Please design the turning ring of a crossed roller bearing for a robot joint's output. Take its front face as zero. A gear ring sits on that face with a spigot 109 across and 3 long, and the joint between them must hold grease. Sixteen M6 screws on a 122 circle, the first at 11.25°, come through the gear ring and fasten the customer's link to your part. Four M4 screws on the same circle, at 0° and every 90°, hold the stack for handling. Rollers of 9 × 8.7 run on a 133 circle at 18.5, inside an outer ring of 134 bore. A lip seal for 132 mm runs on the outside over the first 7 mm. A flexing sleeve inside sweeps up to 104 mm, and a fixed diaphragm lies at 29. Torque reaches 1,400 N m, speed 20 r/min. Yearly need: 400.

Track, seal surface and threads share one ring, so the steel has to suit the rollers: 100Cr6, turned and tapped soft, then hardened through to about 60 HRC and ground at the track, the outside, the bore and the faces. Hardening the track alone would leave the seal's lip on soft steel, and it wants at least 45 HRC.

Each M6 screw takes 1,400 / (16 × 0.061) = 1,430 N at worst, carried by friction under its clamping force. The threads are 9 deep, 1.5 diameters, and the drilled holes end at 11. That leaves 2.9 mm of metal to the flank of the roller track, so I don't go deeper.

The outside is 132, which gives the seal its running surface and clears the outer ring by 1 mm a side. A 0.6 chamfer breaks the front edge, but is too small to lead the seal's lip on: that takes about 3.5 a side at this size (DIN 3760), and the M6 threads lie only 2 mm in. So the seal must be fitted over a thin tapered sleeve. The bore is 109 all through, a pilot for the spigot and 2.5 mm clear of the flexing sleeve. Its mouth is opened by 2.2 a side and 1.1 deep for an O-ring. The ring is 27 long and so stays 2 mm off the diaphragm.

The model, in CadQuery:

```python
"""Inner ring. Its front face, the brief's zero, lies at z = 25 here; z runs rearward."""

import math
import cadquery as cq

NECK_D = 132
Z_RING = 25
EDGE = 0.5
SEAM = 0.3
LEAD = 0.6
OUTPUT_PCD = 122
OUTPUT_THREAD = 6
OUTPUT_DEPTH = 9
PITCH = {2.5: 0.45, 3: 0.5, 4: 0.7, 5: 0.8, 6: 1.0}
RUN_OUT = 2  # pitches of drilled hole below a blind thread
FLANGE_TAP = 7
GROOVE_W = 2.2
GROOVE_H = 1.1
SPLINE_PILOT = 109
ROLLER_PCD = 133
ROLLER_D = 9
Z_ROLLERS = 43.5
TRACK = (ROLLER_D + 0.01) / math.sqrt(2)  # half the diagonal of the square between the two V tracks
TRACK_RELIEF_W, TRACK_RELIEF = 1.5, 0.3
Z_INNER_END = 52


def v_track(r):
    """A 90 degree roller track in an outside face of radius r, with a grinding relief."""
    apex = ROLLER_PCD / 2 - TRACK
    half, land = r - apex, TRACK_RELIEF_W / 2
    return [
        (r, Z_ROLLERS - half),
        (apex + land, Z_ROLLERS - land),
        (apex - TRACK_RELIEF, Z_ROLLERS - land),
        (apex - TRACK_RELIEF, Z_ROLLERS + land),
        (apex + land, Z_ROLLERS + land),
        (r, Z_ROLLERS + half),
    ]


def tapped(d, count, first, depth):
    """Blind threads from the front face, with the tap drill's run-out."""
    pattern = cq.Workplane("XY", origin=(0, 0, Z_RING)).polarArray(OUTPUT_PCD / 2, first, 360, count)
    threads = pattern.circle(d / 2).extrude(depth)
    drilled = pattern.circle((d - PITCH[d]) / 2).extrude(depth + RUN_OUT * PITCH[d])
    return threads.union(drilled)


neck_r = NECK_D / 2
pilot_r = SPLINE_PILOT / 2
z_step = Z_RING + GROOVE_H

INNER_RING = [
    (neck_r - LEAD, Z_RING),
    (neck_r, Z_RING + LEAD),
    *v_track(neck_r),
    (neck_r, Z_INNER_END - EDGE),
    (neck_r - EDGE, Z_INNER_END),
    (pilot_r + EDGE, Z_INNER_END),
    (pilot_r, Z_INNER_END - EDGE),
    # The mouth of the pilot bore, opened out for an O-ring
    (pilot_r, z_step + SEAM),
    (pilot_r + SEAM, z_step),
    (pilot_r + GROOVE_W, z_step),
    (pilot_r + GROOVE_W, Z_RING),
]

ring = (
    cq.Workplane("XZ")
    .polyline(INNER_RING)
    .close()
    .revolve(360, (0, 0, 0), (0, 1, 0))
    .cut(tapped(OUTPUT_THREAD, 16, 11.25, OUTPUT_DEPTH))
    .cut(tapped(4, 4, 0, FLANGE_TAP))
)

result = ring
```
